Cover for the motor end of a prosthetic knee. The board and leads under it must show dimly through it, and it must come off for service.

Datum: the side plate's face, on the knee axis; angles run anticlockwise from straight back, seen from outside.

- Plate: 81 mm across, with a spigot of 66 mm, 7 mm high. Six radial M2 threads lie 4 mm up, at 30° and every 60°.
- Board: 61.4 mm across, top at 17.1 mm.
- Motor plug: 11.4 × 16 mm, top at 22.3 mm, centred 5.3 mm back and 9.1 mm down, long side at 15°.
- Two resistors: 6 mm across, on R29 at 281° and 303°, tops at 10 mm.
- Lead grommet at 43°: 7 mm wide, 6.6 mm high, from R33.6 outward; to be squeezed by 1 mm.
- Flat cable: leaves a 4 mm hole on R37.2 at 62° and bends inward.
- Room: 90 mm across, 32 mm high. Housing up to 65 °C.
- Ten a year.

That view asks for a translucent wall, and ten caps a year do not pay for a mould. I print it in natural PETG, which bears 65 °C, crown down with supports under the flange.

The cap is stepped. An 81 mm flange, 10 mm high, meets the plate flush and slips over the spigot with a 66.3 mm bore. Above it a 67 mm crown with 2 mm walls rises to 24 mm, rounded at R3.5. The thick flange sinks the heads of six radial M2 screws.

The inside follows its neighbours. The plug stands 0.3 mm above the crown's underside, so the crown is thinned by 0.8 mm over it, leaving 1.2 mm and a 0.5 mm gap. Pockets of 7.2 mm clear the resistors. The grommet's window is 5.6 mm high, which gives the 1 mm squeeze. A slot 4 mm wide and 8 mm deep leaves room for the flat cable's bend.

The part in CadQuery (millimetres):

```python
"""Motor cap. z runs outward from the middle of the knee, so the side plate's face, the brief's datum, lies at z = 28."""

import cadquery as cq

METRIC = {2: (0.4, 1.6, 2.4), 2.5: (0.45, 2.05, 2.9), 3: (0.5, 2.5, 3.4), 4: (0.7, 3.3, 4.5), 5: (0.8, 4.2, 5.5), 6: (1, 5, 6.6), 8: (1.25, 6.8, 9), 10: (1.5, 8.5, 11)}
DRUM_D = 81
PLATE_OUT = 28
SPIGOT_D, SPIGOT_Z = 66, 35
CAP_D, CAP_FLANGE, CAP_OUT, CAP_WALL, CAP_EDGE = 67, 38, 52, 2, 3.5
CAP_SCREW_Z, CAP_SCREW_R, CAP_SCREWS = 32, 37.5, range(30, 360, 60)
BRIDGE_SCREW_R = 37.2
SUPPLY_TURN = 43
GROMMET, GROMMET_R, GROMMET_SQUEEZE = (6.4, 7, 6.6), 33.6, 1  # the cap squeezes it onto the lead
RESISTOR = (6, 20)
RESISTOR_R = 29
RESISTOR_TURNS = (281, 303)
CARTRIDGE_TOP = 38
CARTRIDGE_ROOM = 0.6
BUS_TURN = 62
BUS_HOLE_D = 4
MR30 = (11.4, 5.2, 9)
MR30_MOUTH = 13.2
MR30_PLUG = 7
MR30_AT = (-10.2, 9.4)
CROWN_RELIEF = 0.8
DRIVER_TURN = 105
Z_AXIS = (0, 0, 0), (0, 0, 1)


def knee_cap(way):
    """The stepped translucent cap of either side."""
    bore, room, crown = SPIGOT_D + 0.3, CAP_D - 2 * CAP_WALL, CAP_OUT - CAP_WALL
    inner = CAP_EDGE - CAP_WALL
    cap = (
        cq.Workplane("XZ")
        .moveTo(bore / 2 + 0.5, way * PLATE_OUT)
        .lineTo(DRUM_D / 2 - 0.4, way * PLATE_OUT)
        .lineTo(DRUM_D / 2, way * (PLATE_OUT + 0.4))
        .lineTo(DRUM_D / 2, way * (CAP_FLANGE - 1.2))
        .lineTo(DRUM_D / 2 - 1.2, way * CAP_FLANGE)
        .lineTo(CAP_D / 2, way * CAP_FLANGE)
        .lineTo(CAP_D / 2, way * (CAP_OUT - CAP_EDGE))
        .tangentArcPoint((CAP_D / 2 - CAP_EDGE, way * CAP_OUT), relative=False)
        .lineTo(0, way * CAP_OUT)
        .lineTo(0, way * crown)
        .lineTo(room / 2 - inner, way * crown)
        .tangentArcPoint((room / 2, way * (crown - inner)), relative=False)
        .lineTo(room / 2, way * (SPIGOT_Z + 0.4))
        .lineTo(bore / 2, way * (SPIGOT_Z + 0.4))
        .lineTo(bore / 2, way * (PLATE_OUT + 0.5))
        .close()
        .revolve(360, (0, 0), (0, 1))
    )

    seat = cq.Workplane("YZ", origin=(CAP_SCREW_R, 0, way * CAP_SCREW_Z))
    head = seat.circle(4.2 / 2).extrude(5)
    shank = seat.circle(METRIC[2][2] / 2).extrude(-6)
    for turn in CAP_SCREWS:
        cap = cap.cut(head.rotate(*Z_AXIS, turn)).cut(shank.rotate(*Z_AXIS, turn))

    # the bus cable's bend
    bend = (
        cq.Workplane("XY", origin=(BRIDGE_SCREW_R - 5, 0, way * PLATE_OUT))
        .slot2D(10 + BUS_HOLE_D, BUS_HOLE_D)
        .extrude(way * (CAP_FLANGE - CAP_WALL - PLATE_OUT))
    )
    return cap.cut(bend.rotate(*Z_AXIS, BUS_TURN))


cap = knee_cap(1)

grommet_seat = (
    cq.Workplane("XY", origin=(GROMMET_R, 0, PLATE_OUT))
    .rect(3 * GROMMET[0], GROMMET[1] + 0.4)
    .extrude(GROMMET[2] - GROMMET_SQUEEZE)
)
cap = cap.cut(grommet_seat.rotate(*Z_AXIS, SUPPLY_TURN))

resistor = (
    cq.Workplane("XY", origin=(RESISTOR_R, 0, CARTRIDGE_TOP + CARTRIDGE_ROOM))
    .circle(RESISTOR[0] / 2 + CARTRIDGE_ROOM)
    .extrude(-RESISTOR[1])
)
for turn in RESISTOR_TURNS:
    cap = cap.cut(resistor.rotate(*Z_AXIS, turn))

relief = (
    cq.Workplane("XY", origin=(MR30_AT[0], MR30_AT[1] - MR30_MOUTH + (MR30[2] - MR30_PLUG) / 2, CAP_OUT - CAP_WALL))
    .rect(MR30[0] + 3, MR30[2] + MR30_PLUG + 3)
    .extrude(CROWN_RELIEF)
    .edges("|Z")
    .fillet(2)
)
cap = cap.cut(relief.rotate(*Z_AXIS, DRIVER_TURN))

result = cap
```
